The outer structure of a robot thumb, from its drive housing to its tip joint. 600 a year.

Datum: the bending axis; x along the thumb, z toward its back, in mm.
- Drive housing, milled: 16 wide from x 7.5 to 31.6. It has a 2 mm cross-pin bore at x 10.5, z 2; M2 threads in its sides at x 10.5, z 8; and a flat floor at z −3.3 with M2 threads at x 28.6, 3.5 each side of centre.
- Gearmotor: 12 diameter, axis at z 8, back to x 52.
- Tip joint: 3 mm pin at x 59. The tip with its bush flanges is 11.5 wide and needs 0.2 of side play. The pin clamps over 17.
- A flat coupler passes under the motor.
- A rubber cuff must hold at x 41.
- Load: 59 N across the tip. With the coupler's push, this bends the shell about the cross pin with 6.4 N m.
- Knocks, and hands.

The 6.4 N m should not hang on small screws. The shell takes it between the cross pin and two soles under the housing's floor, 18.1 mm apart: 6.4/0.0181 = 350 N at each. The four M2 screws only hold the parts together.

A sculpted tube with thin walls suits die casting in A380. It is cast along its length, with cores from both ends. The edges along which the die halves shut lean by over 3°. Over the motor the wall is down to about 0.9 mm; the sides are thicker.

Casting does not hold the fits, so two places are milled. The seat is 16.08 mm wide, 0.08 over the housing. The fork is 11.7 mm wide and leaves cheeks of 2.65 mm for the pin. The pin holes are reamed, with flat seats for head and screw.

Up to x 41 the outside is 0.4 mm thicker all round. It ends there in a shoulder, behind which the cuff's bead grips.

The model, in build123d:

```python
"""Thumb shell."""

import cmath
import functools
import math
from bisect import bisect
from itertools import accumulate
from typing import NamedTuple
from build123d import *

def xz(point):
    return point.real, point.imag


SLIP, LEAD_IN = 0.04, 0.3  # clearance of a pin or spigot in its hole; chamfer at its mouth
WIDTH_PLAY = 0.08  # clearance of a housing between two milled faces; both sides of each width are finished in one holding
PIN_D = 3
SPOT_D = 5
KNUCKLE_PIN_L = 17
BUSH_FLANGE_T = 0.75
SIDE_PLAY = 0.2
FORK_REACH = 3.8
FORK_CORNER = 2.1
DOWEL_D = 2
DOWEL_LEAD_IN = 0.2
SCREW_D = 4
SCREW_LEAD = 0.7
NOSE_D = 9
THUMB_L = 59
THUMB_DRIVE = -4.75 + 8j
SEAT_W, SEAT_FROM, SEAT_TO, SEAT_Z, SEAT_CORNER, SEAT_RUN_OUT = 16, 7.5, 31.6, (0, 11), 2.6, 0.4
SHELL_PIN = 10.5 + 2j
SHELL_SCREW_Y = 10.9
SOLE_Z = -3.3
SOLE_SCREW = (28.6, 3.5, -5)
SOLE_SCREW_SUNK = 0.5
THUMB_ROWS = [(5, -10.8, 10.8, -5.6, 16.1, 3.4, 5.5), (30, -10.3, 10.3, -5, 15.7, 3.3, 5.5), (64, -9.7, 9.7, -4.2, 15, 3.2, 5.5)]
CUFF_X, CUFF_STEP = 41, 0.4  # under the boot the shell is thicker, and ends in a shoulder for the bead of the cuff
THUMB_BORE = [(4, 15.6, -3.1, 14.6, 2.6), (32.5, 15, -2.95, 14.35, 2.6), (38, 13, -2.88, 14.3, 2.4), (50.5, 12.5, -2.7, 14.2, 2.3),
              (54, 11.1, -2.65, 13.6, 1.8), (54.5, 11.15, -7, 13.6, 1.8), (65, 11.4, -7.2, 13.8, 1.8)]  # x, width, floor, roof, corner
THUMB_EAR_SEAT_W = 10
THUMB_FORK_H = 14
UP = (0, 0, 1)
FRONT = (0, -1, 0)
PITCHES = {1.6: 0.35, 2: 0.4, 2.5: 0.45, 3: 0.5, SCREW_D: SCREW_LEAD, 7: 0.5, NOSE_D: 0.5}
SINK_D = {2: 4.5, 2.5: 5.6}


def section(x, y0, y1, z0, z1, n, mid, slope, side):
    """The outline across X at x: y0 to y1 wide at height mid, z0 to z1 high. n: 2 an ellipse, 3 full; (above, below) if they differ."""
    y, half, edges = (y0 + y1) / 2, (y1 - y0) / 2, []
    for high, power in zip((z1 - mid, z0 - mid), n if isinstance(n, tuple) else (n, n)):
        lean = min(slope * abs(high), 0.6 * half)
        turns = [k * math.pi / 400 for k in range(401)]
        rise = [abs(math.sin(t)) ** (2 / power) if 0 < k < 400 else 0 for k, t in enumerate(turns)]
        fine = [Vector(x, y + (half - lean * r) * math.copysign(abs(math.cos(t)) ** (2 / power), math.cos(t)), mid + high * r)
                for t, r in zip(turns, rise)]
        run = [0, *accumulate((b - a).length for a, b in zip(fine, fine[1:]))]
        spots = [(bisect(run, s := run[-1] * k / 12) - 1, s) for k in range(1, 12)]
        points = [fine[0], *(fine[i] + (fine[i + 1] - fine[i]) * ((s - run[i]) / (run[i + 1] - run[i])) for i, s in spots), fine[-1]]
        ways = [Vector(0, -lean, way * high).normalized() * (run[-1] / 12) for way in (1, -1)]
        edges.append(Edge.make_spline(points, ways, parameters=list(range(13)), scale=False))
    return Wire([edges[side < 0], Edge.make_line((x, y0, mid), (x, y1, mid))] if side else edges)


def domed(row, depth):
    """Rows that close the last row as a dome."""
    x, y0, y1, z0, z1, n, mid = row
    return [(x - depth * (1 - math.sqrt(1 - f * f)), y0 * f, y1 * f, mid + (z0 - mid) * f, mid + (z1 - mid) * f, n, mid)
            for f in (1, 0.99, 0.97, 0.93, 0.87, 0.8, 0.7, 0.6, 0.5, 0.4, 0.3, 0.2, 0.12)]


def even(rows):
    """Rows at even steps, on curves that pass through the given ones and never overshoot them."""
    flat = [(*r[:5], *(r[5] if isinstance(r[5], tuple) else (r[5], r[5])), r[6]) for r in rows]
    steps = [math.hypot(b[0] - a[0], max(abs(v - u) for u, v in zip(a[1:5], b[1:5]))) for a, b in zip(flat, flat[1:])]
    rates = [[(v - u) / h for u, v in zip(a, b)] for a, b, h in zip(flat, flat[1:], steps)]
    slopes = [rates[0], *([2 * p * q / (p + q) if p * q > 0 else 0 for p, q in zip(a, b)] for a, b in zip(rates, rates[1:])), rates[-1]]
    out, count = [], 24 if len(rows) > 4 else 8
    for i in range(count):
        s, k = i * sum(steps) / (count - 1), 0
        while k < len(steps) - 1 and s > steps[k]:
            s, k = s - steps[k], k + 1
        t, h = s / steps[k], steps[k]
        r = [(1 + 2 * t) * (1 - t) ** 2 * a + t * (1 - t) ** 2 * h * p + t * t * (3 - 2 * t) * b + t * t * (t - 1) * h * q
             for a, b, p, q in zip(flat[k], flat[k + 1], slopes[k], slopes[k + 1])]
        out.append((*r[:5], (r[5], r[6]), r[7]))
    return out


def laid(rows, wall=0.0, dome=0.0):
    """The rows of a body, moved in by wall and closed by a dome."""
    if wall:
        near = [(rows[max(k - 1, 0)], rows[min(k + 1, len(rows) - 1)]) for k in range(len(rows))]
        rows = [(r[0], *(r[i] + wall * math.hypot(1, (b[i] - a[i]) / (b[0] - a[0])) * (1 if i % 2 else -1) for i in range(1, 5)), *r[5:])
                for r, (a, b) in zip(rows, near)]
    return even(rows[:-1] + domed((rows[-1][0] - wall, *rows[-1][1:]), dome - wall) if dome else rows)


def body(rows, wall=0.0, dome=0.0, draft=1.5, at=Plane.XY):
    """A smooth solid along X through rows (x, y0, y1, z0, z1, n, mid); with wall, the room inside it."""
    rows = laid(rows, wall, dome)
    near = [(rows[max(k - 1, 0)], rows[min(k + 1, len(rows) - 1)]) for k in range(len(rows))]
    steep = [min(math.hypot(1, max(abs(b[1] - a[1]), abs(b[2] - a[2])) / (b[0] - a[0])), 4) for a, b in near]
    return Solid.make_loft([at * section(*r, math.tan(math.radians(draft)) * s, 0) for r, s in zip(rows, steep)])


def contour(*nodes):
    """A face whose edge runs anticlockwise through corners (x, y) and round circles (x, y, r); a negative r is a hollow."""
    nodes = [(complex(n[0], n[1]), n[2] if len(n) > 2 else 0) for n in nodes]
    runs, edges = [], []
    for (p, r), (q, s) in zip(nodes, nodes[1:] + nodes[:1]):
        out = -1j * cmath.rect(1, cmath.phase(q - p) - math.asin((s - r) / abs(q - p)))
        runs.append((p + r * out, q + s * out, 1j * out))
    for (a, b, way), (c, _, _) in zip(runs, runs[1:] + runs[:1]):
        edges.append(Edge.make_line(xz(a), xz(b)))
        if abs(c - b) > 1e-6:
            edges.append(Edge.make_tangent_arc(xz(b), xz(way), xz(c)))
    return Face(Wire(edges))


def prism(face, width, plane=Plane.XZ):
    """The face drawn out to both sides of a plane."""
    return Solid.extrude(plane.offset(-width / 2) * face, plane.z_dir * width)


def turned(profile, axis="Z"):
    """A turned body from its corners (radius, height)."""
    points = [(r, 0, h) if axis == "Z" else (h, 0, r) for r, h in profile]
    return Solid.revolve(Face(Wire.make_polygon(points)), 360, getattr(Axis, axis))


class Bore(NamedTuple):
    """A hole from its mouth inward.

    kind: drill, flat (bottom), ream or tap. sink: diameter of its 90 degree mouth. core: tap drill beyond the thread.
    """
    at: tuple
    along: tuple
    d: float
    depth: float
    kind: str = "drill"
    sink: float = 0
    core: float = 0

    def solid(self):
        r, lead, root = self.d / 2, max(self.sink - self.d, 0) / 2, (self.d - PITCHES.get(self.d, 0)) / 2
        mouth = [(r + lead, -0.6), (r + lead, 0), (r, lead)] if lead else [(r, -0.6)]
        floor = [(root, self.depth), (root, self.depth + self.core)] if self.core else []
        return Plane(self.at, z_dir=self.along) * turned([(0, -0.6), *mouth, (r, self.depth), *floor, (0, self.depth + self.core)])


def drill(bores):
    """Cuts the holes from the part that is being built."""
    for hole in bores:
        add(hole.solid(), mode=Mode.SUBTRACT)


def across(point, width, d):
    """A reamed hole along Y through a link of that width, with a lead-in."""
    return Bore((point.real, width / 2, point.imag), FRONT, d, width, "ream", d + 2 * (LEAD_IN if d > 2.5 else DOWEL_LEAD_IN))


def fork_width(lug):
    """Between the milled faces of a fork, for a lug or ear with its two flanged bushes."""
    return lug + 2 * BUSH_FLANGE_T + SIDE_PLAY


def pivot_holes(point, length):
    """The reamed hole of a pivot pin, and the flat seats of its head and its screw."""
    return [across(point, length, PIN_D), *(Bore((point.real, side * (length / 2 + 1.5), point.imag), (0, -side, 0), SPOT_D, 1.5, "flat")
                                            for side in (1, -1))]


def tube_room(rows):
    """The cored way through a segment, from rounded rectangles (x, width, floor, roof, corner)."""
    wires = []
    for x, width, floor, roof, *corner in rows:
        r = corner[0] if corner else 0.6
        y = width / 2 - r
        wires.append((Plane.YZ.offset(x) * contour((-y, floor + r, r), (y, floor + r, r), (y, roof - r, r), (-y, roof - r, r))).outer_wire())
    return Solid.make_loft(wires, ruled=True)


SHELL_NEAR = [(20, 20), (18, 12.3), (SEAT_FROM + 2.6, THUMB_DRIVE.imag + 0.8, 3), (SEAT_FROM + 2.6, SHELL_PIN.imag + 0.4, 3), (22, -1.3), (25, -9)]
SHELL_FAR = [(THUMB_L - 9, -9), (THUMB_L - 4, -3.9), (THUMB_L, 0, 4.3), (THUMB_L + 4.5, 8), (THUMB_L + 4.5, 20)]
SHELL_SIDE_SCREWS = [Bore((SHELL_PIN.real, side * SHELL_SCREW_Y, THUMB_DRIVE.imag), (0, -side, 0), 2.2, 3.5, sink=SINK_D[2]) for side in (1, -1)]
SHELL_SOLE_SCREWS = [Bore((SOLE_SCREW[0], side * SOLE_SCREW[1], SOLE_SCREW[2] - SOLE_SCREW_SUNK), UP, 2.2, 2.6, sink=SINK_D[2] + 2 * SOLE_SCREW_SUNK)
                     for side in (1, -1)]
SHELL_HOLES = [*pivot_holes(THUMB_L, KNUCKLE_PIN_L), across(SHELL_PIN, 2 * (THUMB_ROWS[0][2] + CUFF_STEP), DOWEL_D + SLIP / 2),
               *SHELL_SIDE_SCREWS, *SHELL_SOLE_SCREWS]


@functools.cache
def thumb_outside():
    with BuildPart() as outside:
        add(body(THUMB_ROWS, -CUFF_STEP, draft=0))
        split(bisect_by=Plane.YZ.offset(CUFF_X), keep=Keep.BOTTOM)
        add(body(THUMB_ROWS, draft=0))
    return outside.part


@functools.cache
def thumb_shell_casting():
    with BuildPart() as shell:
        add(thumb_outside())
        add(prism(contour(*SHELL_NEAR, *SHELL_FAR), 30), mode=Mode.INTERSECT)
        add(tube_room(THUMB_BORE), mode=Mode.SUBTRACT)
    return shell.part


with BuildPart() as shell:
    add(thumb_shell_casting())
    with BuildSketch(Plane.YZ.offset(SEAT_TO + SEAT_RUN_OUT)):  # the seat for the housing
        with Locations((0, SOLE_Z)):
            RectangleRounded(SEAT_W + WIDTH_PLAY, SEAT_Z[1] + SEAT_CORNER - SOLE_Z, SEAT_CORNER, align=(Align.CENTER, Align.MIN))
    extrude(amount=-SEAT_TO, mode=Mode.SUBTRACT)
    with BuildSketch(Plane.YZ.offset(THUMB_L - FORK_REACH)):  # the tip's fork
        RectangleRounded(fork_width(THUMB_EAR_SEAT_W), THUMB_FORK_H, FORK_CORNER)
    extrude(amount=12, mode=Mode.SUBTRACT)
    drill(SHELL_HOLES)

result = shell.part
```
